When a cleaning robot backs on to its dock, two sprung plungers with 8 mm tips touch it and charge it with 20 A at 29.5 V; this is the robot's side of one contact. It sits in a plastic block 30 mm thick, in a through hole of 12 mm. From the block's centre the two holes lie 20 mm to each side, and a 12 mm infrared barrel sits in the middle. On the rear face a ring terminal for an M5 screw is tightened against the part, which must not turn. The plungers may land a few millimetres off centre, thousands of times, and the air is damp. 4,000 are needed a year.

Current, wear and a firm seat in plastic settle this piece. I turn it from C360 brass and plate it with nickel against damp.

The face is a disc 20 mm across and 3 mm thick, so an 8 mm tip can land 6 mm off centre and still touch fully. Two such discs leave 20 mm of plastic face between them, with room for the infrared barrel.

The shank runs through the whole block and ends flush behind, where the terminal lies directly on brass. At 20 A its 0.02 milliohm lose only about 8 mW. The shank is 12.08 mm over its knurl and is pressed into the 12 mm hole, so it does not turn when the terminal is tightened. An M5 thread in a 13 mm deep hole takes the screw from behind.

CAD program (build123d, mm):

```python
"""Contact pad."""

import math
from build123d import *

BLOCK = (170, 44, 30)
X, Y, Z = Vector(1, 0, 0), Vector(0, 1, 0), Vector(0, 0, 1)


def facing(way, point):
    """A place at point whose z looks along way."""
    return Plane(point, x_dir=Y if abs(way.X) > 0.9 else X, z_dir=way).location


def outline(points):
    """A face from corners (u, v) or (u, v, radius)."""
    wire = Wire.make_polygon([(p[0], p[1], 0) for p in points])
    face = Face(wire)
    for p in points:
        if len(p) > 2:
            face = face.fillet_2d(p[2], [min(face.vertices(), key=lambda v: math.dist((v.X, v.Y), p[:2]))])
    return face


def turned(points):
    """The solid of revolution about z of corners (r, z)."""
    return Solid.revolve(Plane.XZ * outline(points), 360, Axis.Z)


def bore(places, d, depth, above=1.0):
    add([p * Solid.make_cylinder(d / 2, depth + above, Plane((0, 0, -depth))) for p in places], mode=Mode.SUBTRACT)


ROD_TAP = 13
LINK_PRESS = 12.08
PAD = (20, 3)

r = LINK_PRESS / 2
with BuildPart() as pad:
    add(turned([(0, 0), (r - 0.5, 0), (r, 0.5), (r, BLOCK[2]), (PAD[0] / 2, BLOCK[2]), (PAD[0] / 2, BLOCK[2] + PAD[1]), (0, BLOCK[2] + PAD[1])]))
    bore([facing(-Z, (0, 0, 0))], 5, ROD_TAP)

result = pad.part
```
